This plate is the back of a positioner's right-hand chuck head and carries the head on its rails. u runs outward from the chuck's face, v up from the chuck's axis.

- Four rail carriages at u = -105 and 520, v = ±290. Each flange is 106 x 120 mm with four M10 on 80 x 100 mm, entered from the carriage side.
- A feed nut, 100 mm wide, from u = 550 to 640 at v = 0. Its M12 threads are at u = 570 and 620, v = ±36, and take screws from the head's side.
- The head's welded box stands on the other face: decks at v = ±385 from u = -185 to 538.
- A stop screw meets the plate's edge at u = -215, v = 210.
- Load: 33 kN m tipping forward while the rails are level; up to 30 kN from the feed. The cradle that carries the rails tilts 30 degrees to either side, about a level axis square to this plate.
- Carriages and nut must lie parallel after welding, and square to the seat of the chuck's drive in the box.
- 200 a year.

Tipping puts 33 kN m / 0.58 m = 57 kN on the upper pair of carriages, about 28 kN each, or 7 kN per M10 screw. Tilted by 30 degrees, the weight also pulls sideways, and the carriages stand 0.625 m apart along u: one upper carriage then takes 33 kN m x cos 30° / 0.58 m / 2 = 25 kN and 33 kN m x sin 30° / 0.625 m / 2 = 13 kN, together 38 kN, or 9.5 kN per screw. A tightened M10 of class 8.8 clamps with over 25 kN, so the joint stays shut. The threads are 17 mm deep, 1.7 times the screw's diameter, and stay blind in a plate of 30 mm S355.

The plate is flame cut, since its outline needs no accuracy. Welding the box on will warp it, so the pockets come afterwards: four for the carriages and one for the nut, each 3 mm deep and milled in one set-up, with the head squared up by the seat of the chuck's drive. They are 0.2 mm wider than what they hold, which aligns carriages and nut with each other.

The inner edge stands at u = -215 where the stop screw meets it, and steps back to -198 lower down, 13 mm past the decks for the weld. The outer edge ends with the nut at 640. The plate runs up to v = 665. Four 9 mm vents open into the box.

The model, in CadQuery:

```python
"""Saddle."""

import math
import cadquery as cq

PITCH = {3: 0.5, 4: 0.7, 5: 0.8, 6: 1, 8: 1.25, 10: 1.5, 12: 1.75, 16: 2, 20: 2.5}
TAP_DRILL = {3: 2.5, 4: 3.3, 5: 4.2, 6: 5, 8: 6.8, 10: 8.5, 12: 10.2, 16: 14, 20: 17.5}
CLEAR = {3: 3.4, 4: 4.5, 5: 5.5, 6: 6.6, 8: 9, 10: 11, 12: 13.5, 16: 17.5, 20: 22}
WIDE_FIT = 0.2  # play of a milled spigot in its seat
SEAT = 3  # depth of a seat that is milled in a weldment


def grid(us, vs):
    return tuple((u, v) for u in us for v in vs)


def corners(u, v):
    return grid((-u, u), (-v, v))


def tapped(size, depth):
    """A blind tapped hole that goes up from z = 0, with the drill's run-out and point."""
    r, core = size / 2, TAP_DRILL[size] / 2
    drilled = depth + 3 * PITCH[size]
    tip = drilled + core / math.tan(math.radians(140 / 2))
    return (
        cq.Workplane("XZ")
        .polyline([(0, 0), (r, 0), (r, depth), (core, depth), (core, drilled), (0, tip)])
        .close()
        .revolve(360, (0, 0), (0, 1))
    )


HEAVY = 30
FEED_BEARING_X = 1895
RAIL_Z = 290
CARRIAGE_WIDE = 120
CARRIAGE_SCREWS = corners(40, 50)
HEAD_TRAVEL = (755, 1255)
SADDLE_U = (-215, FEED_BEARING_X - HEAD_TRAVEL[1])
CARRIAGE_U = (-105, 520)
SADDLE = [(-198, -410), (SADDLE_U[1], -410), (SADDLE_U[1], 665), (SADDLE_U[0], 665), (SADDLE_U[0], 160), (-198, 135)]
FEED_NUT_LONG, FEED_NUT_WIDE, FEED_NUT_SCREWS = 90, 100, grid((20, 70), (-36, 36))
FEED_NUT_U = SADDLE_U[1] - FEED_NUT_LONG


def saddle_cuts(plate):
    """The carriages and the feed nut lie in pockets that are milled in one set-up after welding, square to the drive's seat."""
    places = grid(CARRIAGE_U, (-RAIL_Z, RAIL_Z))
    vents = grid((40, 480), (-150, 150))
    nut_screws = [(FEED_NUT_U + u, v) for u, v in FEED_NUT_SCREWS]
    carriage_screws = [(u + du, v + dv) for u, v in places for du, dv in CARRIAGE_SCREWS]

    nut_pocket = (
        cq.Workplane("XY")
        .center((FEED_NUT_U + SADDLE_U[1]) / 2, 0)
        .rect(FEED_NUT_LONG + 24, FEED_NUT_WIDE + WIDE_FIT)
        .extrude(SEAT)
        .edges("|Z")
        .fillet(11)
    )
    carriage_pockets = (
        cq.Workplane("XY")
        .pushPoints(places)
        .rect(130, CARRIAGE_WIDE + WIDE_FIT)
        .extrude(SEAT)
        .edges("|Z")
        .fillet(11)
    )
    thread = tapped(10, 17).val()
    threads = (
        cq.Workplane("XY", origin=(0, 0, SEAT))
        .pushPoints(carriage_screws)
        .eachpoint(lambda loc: thread.moved(loc))
    )
    through = (
        cq.Workplane("XY")
        .pushPoints(vents)
        .circle(9 / 2)
        .extrude(HEAVY)
        .pushPoints(nut_screws)
        .circle(CLEAR[12] / 2)
        .extrude(HEAVY)
    )
    return plate.cut(through).cut(nut_pocket).cut(carriage_pockets).cut(threads)


def make_saddle():
    plate = (
        cq.Workplane("XY")
        .polyline(SADDLE)
        .close()
        .extrude(HEAVY)
        .edges("|Z")
        .edges("<Y")
        .fillet(20)
        .edges("|Z")
        .edges(">Y")
        .fillet(40)
    )
    return saddle_cuts(plate)


result = make_saddle()
```
